A driverless pallet truck has a steel skirt round its front, and this part closes the skirt's lower middle, from 303 mm left to 303 mm right of the centreline. Two safety scanners look out of the corners in a plane 100 mm above the floor, from points 391 mm either side of the centreline and 121 mm behind the front datum; their fields must meet no further forward than the bumper's front, 40 mm ahead of that datum. The skirt's lower edge is 135 mm above the floor, with its face 12 to 17 mm behind the datum at the centre, and the bumper plate's top is at 50 mm. A 5 mm ledge, its underside also at 135 mm, reaches from the skirt back over this part's upper edge. Behind, the steered drive sweeps a 151 mm radius about a point 183 mm back, and two walls begin 78 mm back at 199 to 211 mm from the centreline. It meets knocks and floor dirt; 400 are needed a year.

The scanners decide the shape. A flat front from side to side would hide everything nearer than about 350 mm ahead of the datum at the centreline. So only the middle 175 mm is flat, and both wings sweep back by 20.6°. Each scanner's innermost ray then just passes the bend, and the two rays meet about 17 mm ahead of the datum, over the bumper.

The flat stands under the skirt's edge, where it is welded. Its back is 163.5 mm from the steering axis, which leaves 12 mm to the sweeping drive. The wings pass about 13 mm in front of the walls. They are stitch-welded under the ledge, which closes the gap between them and the skirt.

It is one strip of 5 mm S235, laser-cut and bent twice with a 10 mm inside radius, so it needs no tool of its own. At 72 mm high it ends 13 mm above the bumper plate. It is coated together with the skirt.

CAD program (CadQuery, mm):

```python
"""Skirt apron. x runs from the centreline and y back from the front datum; z = 0 is its lower edge, 63 mm above the floor."""

import math

import cadquery as cq

SHEET = 5
NOTCH_X = 303
APRON = [(NOTCH_X, 97), (90, 17)]
APRON_LOW = 63
APRON_TOP = 135


def both_sides(half):
    return [*half, *((-p[0], *p[1:]) for p in reversed(half))]


def flank(distance):
    """One face of the sheet, with sharp bends, at a distance to the front of its middle."""
    (end_x, end_y), (bend_x, bend_y) = APRON
    angle = math.atan2(end_y - bend_y, end_x - bend_x)
    return both_sides([
        (end_x + distance * math.sin(angle), end_y - distance * math.cos(angle)),
        (bend_x + distance * math.tan(angle / 2), bend_y - distance),
    ])


apron = (
    cq.Workplane("XY")
    .polyline(flank(SHEET / 2) + flank(-SHEET / 2)[::-1])
    .close()
    .extrude(APRON_TOP - APRON_LOW)
)

# inside of the bends, then outside
apron = apron.edges("|Z").edges(">>Y[1]").fillet(2 * SHEET)
apron = apron.edges("|Z").edges("<Y").fillet(3 * SHEET)

result = apron
```
